- One hand lifts a pool robot out by this handle, full of water: 200 N upward.
- Datum: the tops of two pads on the cover, z = 0, with x from the middle plane and y rearward.
- Each pad spans x = 68 to 104, y = 117 to 178. Tapping screws, 3.5 × 13, come up through the 3 mm cover at (±81, 154) and (±90, 142).
- A round hump, 48 mm across, rises between the pads to z = 12 at y = 165.
- The water outlet ahead stands at z = 63. The handle should stay below it.
- Bare, wet fingers must pass underneath.
- Sun, chlorine, no rust.
- 50,000 a year.

A solid bar this thick would sink and cool slowly, so I mould an open channel with 2.5 mm walls, hollow side down, in glass-filled PP. Pool water doesn't attack it, and the glass gives the stiffness. Sunlight makes plain PP brittle, so the grade must be black and UV-stabilised.

The middle of the grip is the weakest section: 23 mm wide and 11 mm deep at the finger ripples. With the hand spread over 80 mm and the feet taken as pinned, 100 N × 65 mm = 6.5 N m. On a section modulus of about 119 mm³ that is 55 MPa, within the material's short-term strength. Four cross ribs keep the channel from spreading.

The grip is nearly level for 104 mm, enough for four fingers, and the top stays at z = 44. That leaves 19 mm over the hump, which is tight for thick fingers, and more at each side.

The fingers pull on the channel's two rims, each only 2.5 mm wide. 200 N on 80 mm of both is 0.5 MPa, and square edges would bite into bare, wet fingers. So both edges of each rim are rounded by 1 mm along more than 90 mm of the grip, and the ripples flow into each other without a ridge. Nearer the legs and down them, beyond the hand, the edges stay square. The rims are narrow, but they don't cut. The mould parts just above the rounding. The rounding takes about 6 mm³ off the section modulus in the middle of the grip, which the 55 MPa above allows for.

The legs run forward and down to broad feet. Two deep bosses in each take the screws from below, up to about 100 N each.

The part in CadQuery (millimetres):

```python
"""Handle. Heights here count from the robot's own zero: the pads' tops, z = 0 in the brief, lie at z = 203."""

import math
import cadquery as cq

SIDES = (1, -1)  # left, right
WALL = 2.5
DRAFT = math.tan(math.radians(1))
THICK_FILLET = 2
BOSS_D = 8
PILOT = 2.8
FOOT_Z = 203  # the pads that the handle stands on
HANDLE_ROWS = [(0, 153, 176, 246), (28, 153, 176, 245.5), (51, 153, 176, 243), (56, 151, 177, 247), (61, 149, 175, 242), (74, 142, 171, 233), (88, 131, 160, 221), (102, 121, 137, 210)]
HANDLE_ARCH = [(0, 234), (28, 233.5), (52, 231), (64, 226), (72, 215), (75, FOOT_Z)]
HANDLE_SCREWS = [(81, 154), (90, 142)]
RIPPLE_PITCH, RIPPLES, RIPPLE_DEEP = 8, 11, 0.8
RIM_ROUND, RIM_W, RIM_REAR = 1, 2.67, (155.48, 176.26)  # the grip's rims: rounding, width and rear faces, a hair outside the walls


def post(d, tip, root, at=(0, 0)):
    """A round boss or core pin: d across at its tip, and wider by its draft toward its root."""
    return cq.Solid.makeCone(d / 2, d / 2 + DRAFT * (root - tip), root - tip, cq.Vector(at[0], at[1], tip))


def pilot(d, mouth, floor, at=(0, 0)):
    """A cored hole with a lead-in at its mouth. A screw's pilot tapers by half a degree."""
    lead, taper = 0.4, (floor - mouth) * DRAFT * 0.28
    profile = [(0, mouth - lead), (d / 2 + 0.4, mouth - lead), (d / 2 + 0.4, mouth), (d / 2 + taper, mouth + lead), (d / 2 - taper, floor), (0, floor)]
    return cq.Workplane("XZ", origin=(at[0], at[1], 0)).polyline(profile).close().revolve(360, (0, 0, 0), (0, 1, 0))


def rib(x0, x1, y0, y1, tip, root):
    """A straight rib of these sizes at its tip, with half a degree of draft."""
    grow = (root - tip) * DRAFT * 0.55
    return (
        cq.Workplane("XY", origin=((x0 + x1) / 2, (y0 + y1) / 2, tip))
        .rect(x1 - x0, y1 - y0)
        .workplane(offset=root - tip)
        .rect(x1 - x0 + 2 * grow, y1 - y0 + 2 * grow)
        .loft(ruled=True)
    )


def mirrored(points):
    return [(-x, y) for x, y in points]


def handle_screws():
    return HANDLE_SCREWS + mirrored(HANDLE_SCREWS)


def handle_body(out):
    sections = []
    for x, front, rear, top in [(-x, *rest) for x, *rest in HANDLE_ROWS[:0:-1]] + HANDLE_ROWS:
        lean = 1 if abs(x) < 60 else 1.3  # the legs slope, so their walls are deeper along y and z
        end = abs(x) == HANDLE_ROWS[-1][0]
        front, rear, top, low = front - out * lean, rear + out * lean, top + out * lean * (not end), FOOT_Z - 12 + out
        flare = (top - low) * 1.5 * DRAFT
        points = [(front - flare, low), (rear + flare, low), (rear, top - 3), (rear - 3, top), (front + 5, top - 1.5), (front, top - 6)]
        at = lambda z: x + math.copysign(1, x) * end * (out + (FOOT_Z - z) * 3 * DRAFT)
        section = cq.Wire.makePolygon([cq.Vector(at(z), y, z) for y, z in points], close=True)
        if out < 0:
            section = section.fillet2D(THICK_FILLET, sorted(section.Vertices(), key=lambda v: v.Z)[2:])
        sections.append(section)
    stations = (0, 3, 4, 5, 9, 10, 11, 14)
    spans = [sections[a : b + 1] for a, b in zip(stations, stations[1:])]  # leg, horn, grip, horn, leg
    # only the skin of each span: its end caps are less than 2 deep along x
    faces = [face for span in spans for face in cq.Solid.makeLoft(span).Faces() if face.BoundingBox().xlen > 2]
    caps = [cq.Face.makeFromWires(sections[0]), cq.Face.makeFromWires(sections[-1])]
    return cq.Workplane(obj=cq.Solid.makeSolid(cq.Shell.makeShell(faces + caps)).fix())


def grip_low(x):
    """Height of the grip's underside between its ripples."""
    return HANDLE_ARCH[0][1] - (x / 31) ** 2


def grip_rim():
    """The shape that the grip's front wall keeps at its rim: rippled, and rounded for bare fingers."""
    places = [(k, k * RIPPLE_PITCH / 2) for k in range(-RIPPLES - 3, RIPPLES + 4)]
    wave = [(x, grip_low(x) + RIPPLE_DEEP * (k % 2 == 0 and abs(k) < RIPPLES)) for k, x in places]
    end, top = wave[-1][0], HANDLE_ARCH[0][1] + 6
    return (
        cq.Workplane("XZ", origin=(0, RIM_REAR[0], 0))
        .spline(wave)
        .lineTo(end, top)
        .lineTo(-end, top)
        .close()
        .extrude(RIM_W)
        .edges("%BSPLINE")
        .fillet(RIM_ROUND)
    )


def under_handle():
    rim = grip_rim()
    return (
        cq.Workplane("XZ", origin=(0, 250, 0))
        .polyline([(-150, 150), (150, 150), (150, FOOT_Z), *HANDLE_ARCH[:0:-1], *mirrored(HANDLE_ARCH), (-150, FOOT_Z)])
        .close()
        .extrude(200)
        # along the grip it reaches above the rims' rounding, which fades out at both ends
        .polyline([(-50, 231), (50, 231), *[(x, grip_low(x) + 2) for x in (46, 32, 16, 0, -16, -32, -46)]])
        .close()
        .extrude(200)
        .cut(rim)
        .cut(rim.translate((0, RIM_REAR[1] - RIM_REAR[0], 0)))
    )


handle = handle_body(0).cut(handle_body(-WALL)).cut(under_handle())

inside = cq.Workplane("XY")
for at in handle_screws():
    inside = inside.union(post(BOSS_D - 0.6, FOOT_Z, 235, at))
for x in (-36, -12, 12, 36):
    inside = inside.union(rib(x - 0.7, x + 0.7, 145, 185, HANDLE_ARCH[0][1] + 2, 250))
handle = handle.union(inside.intersect(handle_body(-1.2)))

for (x, y), deep in zip(HANDLE_SCREWS, (20, 12)):
    for s in SIDES:
        handle = handle.cut(pilot(PILOT, FOOT_Z, FOOT_Z + deep, (s * x, y)))

result = handle
```
